This piece closes one end of a linear axis's beam and holds the belt's drive pulley. Datum: belt centre line, beam end face, beam underside.
- Beam end: M6 threads 33 mm either side at height 9, and at -33, height 97.
- Pulley axis: crosswise, 46 mm out from the beam, height 54. Flanges 66.8 mm, width 39. Its two 6008 bearings (40 x 68 x 15) are already pressed on, 74 mm over their outer faces.
- Gearbox: flange face at +44, pilot 80 mm, four M6 on a 100 mm circle at 45°.
- Shock absorber: M8 stud, 16 mm long, at +33, height 99, facing the beam; pushes with 2.5 kN.
- Sheet hood: rests at height 152 on four M5 screws, 60 x 64 mm, centred 50 mm out. An M6 earth stud is also needed.
- Belt pull toward the beam: 3.2 kN at rest, up to 4.7 kN in motion. The belt must be threaded from outside.
- Room: 140 mm out, 100 mm in front.
- 500 a year.

The bearings, the gearbox pilot and the beam face must agree, so one block of 6061 is milled and anodised: 100 x 88 x 152 mm. The anodic film insulates, so the earth stud's thread and seat and the whole face toward the beam are masked and stay bare.

A pocket 44 mm wide and 96 mm high runs right through along the belt. It leaves two 22 mm cheeks, each wide enough for a 15 mm bearing, and lets the belt be led round the pulley from the open end.

The 68 mm bearing bore is cut straight through from the front. The 66.8 mm flanges pass it, so pulley and bearings go in as one unit. They stop at a 62 mm shoulder and are held by a retaining ring in a 71 mm groove. Behind the shoulder lies the 80 mm pilot, 3 mm deep, on the same axis.

The belt presses the block onto the beam. Only the shock absorber pulls it off, against three M6 screws whose heads sit 58 mm deep, so that 60 mm screws suffice. The M8 thread is 18 mm deep.

The model, in build123d:

```python
"""Drive block."""

import math
from dataclasses import dataclass
from build123d import *

LEAD_IN = 0.5
PITCH = {2: 0.4, 2.5: 0.45, 3: 0.5, 4: 0.7, 5: 0.8, 6: 1, 8: 1.25, 10: 1.5}
CLEARANCE = {2.5: 2.9, 3: 3.4, 4: 4.5, 5: 5.5, 6: 6.6, 8: 9, 10: 11}
HEAD = {2.5: 4.5, 3: 5.5, 4: 7, 5: 8.5, 6: 10, 8: 13, 10: 16}  # ISO 4762
DRILL_POINT = 0.3  # of the diameter, at 118 degrees
BEARINGS = {6700: (10, 15, 4), 6702: (15, 21, 4), 6803: (17, 26, 5), 6805: (25, 37, 7), 6005: (25, 47, 12), 6008: (40, 68, 15)}
CIRCLIPS = {26: (27.2, 1.2, 2.2), 37: (39, 1.5, 3), 47: (49.5, 1.75, 3.25), 68: (71, 1.75, 3.5)}  # retaining rings without lugs, on the groove diameters of DIN 472: groove, thickness, radial wall
CIRCLIP_PLAY = 0.1  # of the ring in its groove
RIB_Y = -22
BELT_Y = 11
PULLEY_X = -46
PULLEY_Z = 54
PULLEY_BEARING = 6008
BEAM_PORTS, PORT_SUNK = [(RIB_Y, 9), (2 * BELT_Y - RIB_Y, 9), (RIB_Y, 97)], 58
END_BLOCK = (100, 88, 152)
END_POCKET = (44, 96)
END_POCKET_CORNER = 10.5
GEARBOX_PILOT = 80
GEARBOX_CIRCLE = 100
BUFFER_STUD = 16
BUFFER_Y = 44
BUFFER_Z = 99
EARTH_Z = 125
DOWN = (0, 0, -1)


def polar(r, angle, z=0):
    return r * math.cos(math.radians(angle)), r * math.sin(math.radians(angle)), z


def angles(count, first=0):
    return [first + 360 * k / count for k in range(count)]


def grid(length, width):
    return [(x, y) for x in (-length / 2, length / 2) for y in (-width / 2, width / 2)]


def path(corners):
    """A closed outline as (x, y, radius of the arc that ends there, positive to the left).
    A corner's third number is a chamfer, or a radius if it is negative."""
    points = []
    for before, corner, after in zip(corners[-1:] + corners[:-1], corners, corners[1:] + corners[:1]):
        here, size = Vector(*corner[:2]), corner[2] if len(corner) > 2 else 0
        if not size:
            points.append((here.X, here.Y, 0))
            continue
        back, on = ((Vector(*other[:2]) - here).normalized() for other in (before, after))
        leg = size if size > 0 else -size / math.tan(math.radians(back.get_angle(on)) / 2)
        first, last = here + back * leg, here + on * leg
        points += [(first.X, first.Y, 0), (last.X, last.Y, math.copysign(size, on.cross(back).Z) if size < 0 else 0)]
    return points


def outline(corners, plane=Plane.XY):
    points = path(corners)
    with BuildSketch(plane) as sketch:
        with BuildLine():
            for start, end in zip(points[-1:] + points[:-1], points):
                if end[2]:
                    RadiusArc(start[:2], end[:2], -end[2])
                elif math.dist(start[:2], end[:2]) > 1e-6:
                    Line(start[:2], end[:2])
        make_face()
    return sketch.sketch


def half(profile, frame=Location()):
    """The half section (radius, z) of a round piece."""
    return frame * outline(profile, Plane.XZ)


@dataclass
class Drilling:
    """A hole from its mouth along the drill. Depths are those of the full diameter."""

    at: tuple
    along: tuple
    d: float
    depth: float
    thread: float = 0
    pitch: float = 0
    thread_depth: float = 0
    countersink: float = 0
    counterbore: tuple = ()
    reamed: float = 0
    through: bool = False


def tapped(mouth, along, size, depth, through=False, pitch=0, counterbore=()):
    pitch = pitch or PITCH[size]
    return Drilling(mouth, along, round(size - pitch + 0.01, 1), depth + (0 if through else 3 * pitch), size, pitch, depth, counterbore=counterbore, through=through)


def passage(mouth, along, size, depth, sunk=0):
    return Drilling(mouth, along, CLEARANCE[size], depth, counterbore=(math.ceil(HEAD[size] + 1), sunk) if sunk else (), through=True)


def drilled(holes):
    """What the drills, taps and reamers take away."""
    tools = []
    for hole in holes:
        wide, top = (hole.thread or hole.reamed or hole.d) / 2, hole.counterbore[1] if hole.counterbore else 0
        if hole.counterbore:
            profile = [(0, 0), (hole.counterbore[0] / 2, 0), (hole.counterbore[0] / 2, top), (wide, top)]
        elif hole.countersink:
            profile = [(0, 0), (hole.countersink / 2, 0), (wide, hole.countersink / 2 - wide)]
        else:
            profile = [(0, 0), (wide, 0)]
        if hole.through:
            profile += [(wide, hole.depth), (0, hole.depth)]
        else:
            profile += [(wide, hole.thread_depth), (hole.d / 2, hole.thread_depth)] if hole.thread_depth else []
            profile += [(hole.d / 2, hole.depth), (0, hole.depth + DRILL_POINT * hole.d)]
        tool = Solid.revolve(Face(Wire.make_polygon([(r, 0, z) for r, z in profile])), 360, Axis.Z)
        tools.append(Plane(hole.at, z_dir=hole.along).location * Rot(0, 0, 40) * tool)
    return tools


HOOD_SCREWS = [(-END_BLOCK[0] / 2 + x, y) for x, y in grid(60, 64)]
GEARBOX_SCREWS = [(PULLEY_X + x, END_BLOCK[1] / 2, PULLEY_Z + z) for x, z, _ in (polar(GEARBOX_CIRCLE / 2, a) for a in angles(4, 45))]


def block_ports(sign):
    """The beam's end holes, measured from the belt's centre line instead of the beam's middle. The sign is 1 for this block; -1 is for one turned round at the beam's other end."""
    return [(sign * (y - BELT_Y), z) for y, z in BEAM_PORTS]


def pulley_block_holes(sign):
    length = END_BLOCK[0]
    return ([passage((-length, y, z), (1, 0, 0), 6, length, PORT_SUNK) for y, z in block_ports(sign)] + [tapped((x, y, END_BLOCK[2]), DOWN, 5, 11) for x, y in HOOD_SCREWS]
            + [tapped((0, sign * (BUFFER_Y - BELT_Y), BUFFER_Z), (-1, 0, 0), 8, BUFFER_STUD + 2)])


def drive_block_holes():
    return pulley_block_holes(1) + [tapped(spot, (0, -1, 0), 6, 12) for spot in GEARBOX_SCREWS] + [tapped((-END_BLOCK[0], 0, EARTH_Z), (1, 0, 0), 6, 12)]


def pulley_block():
    """Its pocket runs right through and reaches below the floor of the beam's cell, so that the belt is fed in, and led round the pulley, from outside."""
    with BuildPart() as block:
        Box(*END_BLOCK, align=(Align.MAX, Align.CENTER, Align.MIN))
        with BuildSketch(Plane.YZ):
            with Locations((0, PULLEY_Z)):
                RectangleRounded(*END_POCKET, END_POCKET_CORNER)
        extrude(amount=-END_BLOCK[0], mode=Mode.SUBTRACT)
    return block.part


PULLEY_JOURNAL, PULLEY_SEAT, PULLEY_BEARING_WIDTH = BEARINGS[PULLEY_BEARING]
PULLEY_END = END_POCKET[0] / 2 + PULLEY_BEARING_WIDTH


def drive_bore():
    """Along the pulley's axis: the pulley goes in from the front with both its bearings, between a shoulder and a retaining ring; then comes the gearbox's pilot."""
    cheek, seat, (groove, clip, _) = END_BLOCK[1] / 2, PULLEY_SEAT / 2, CIRCLIPS[PULLEY_SEAT]
    return [(0, -cheek), (seat + LEAD_IN, -cheek), (seat, LEAD_IN - cheek), (seat, -PULLEY_END - clip - CIRCLIP_PLAY), (groove / 2, -PULLEY_END - clip - CIRCLIP_PLAY), (groove / 2, -PULLEY_END), (seat, -PULLEY_END),
            (seat, PULLEY_END), (seat - 3, PULLEY_END), (seat - 3, cheek - 3), (GEARBOX_PILOT / 2, cheek - 3), (GEARBOX_PILOT / 2, cheek), (0, cheek)]


with BuildPart() as block:
    add(pulley_block())
    revolve(half(drive_bore(), Pos(PULLEY_X, 0, PULLEY_Z) * Rot(-90, 0, 0)), Axis((PULLEY_X, 0, PULLEY_Z), (0, 1, 0)), mode=Mode.SUBTRACT)
    add(drilled(drive_block_holes()), mode=Mode.SUBTRACT)

result = block.part
```
